This screw clamps an installer's wire in a breaker's terminal lug. It is tightened from the front of the panel, and again at later service.

Heights are from the floor of the lug's wire hole.

- The lug is threaded M10 x 1 from 8 to 17 above the floor.
- The wire hole is 10.6 wide. Its floor is flat over 6.4, and on both sides it rises at 45° for 2.1.
- It must hold one wire from 14 AWG, 1.6 across, to 8 AWG, 3.7 across.
- Torque is 4.0 N m from a flat screwdriver, through a window 17.6 x 15. That gives about 2,000 N on the wire.
- The case front is 40.5 above the floor. The screw must stay below it with the wire hole fully open.
- Indoor air at 40 °C.
- Six go in each breaker: 360,000 a year.

At 360,000 a year a small threaded plug is cheapest cold headed, with its point and slot formed in the blows and the thread rolled. C10C forms easily and is strong enough here; zinc keeps off rust.

- **Tip 6 across, with a 45° taper of 2:** this lets it reach the flat floor. A full 10 end would land on the sloping corners 1.8 above the floor, and a 14 AWG wire of 1.6 would stay loose. Spread over its whole face, the tip presses with 2,000 / 28 = 71 MPa; a thin wire takes more.
- **Length 16.5, without a head:** the tip touches the floor while the top is only 0.5 below the lug's, so the slot is always in reach. With the wire hole fully open the top is 24.5 above the floor, well inside the case.
- **Slot 1.6 wide and 2.5 deep, right across:** with a thin wire the slot's floor lies inside the lug's thread, which is 8.9 across, so the driver's blade can be only 8 wide. 4.0 N m then puts about 4,000 / 4 = 1,000 N on each half, or 1,000 / (4 x 2.5) = 100 MPa, which C10C bears.

A 0.6 chamfer finishes the top.

CAD program (CadQuery, mm):

```python
"""Wire screw. Z runs up from its tip, which meets the floor of the wire hole only when screwed right down without a wire."""

import cadquery as cq

WIRE_SCREW_D = 10
WIRE_SCREW_L = 16.5
WIRE_SCREW_TIP = 6
DRIVER_SLOT_W, DRIVER_SLOT_H = 1.6, 2.5

screw = (
    cq.Workplane("XY")
    .circle(WIRE_SCREW_D / 2)
    .extrude(WIRE_SCREW_L)
    .faces("<Z")
    .edges()
    .chamfer((WIRE_SCREW_D - WIRE_SCREW_TIP) / 2)
    .faces(">Z")
    .edges()
    .chamfer(0.6)
)

# Driver slot, right across the top
slot = (
    cq.Workplane("XY", origin=(0, 0, WIRE_SCREW_L))
    .box(2 * WIRE_SCREW_D, DRIVER_SLOT_W, 2 * DRIVER_SLOT_H)
)

result = screw.cut(slot)
```
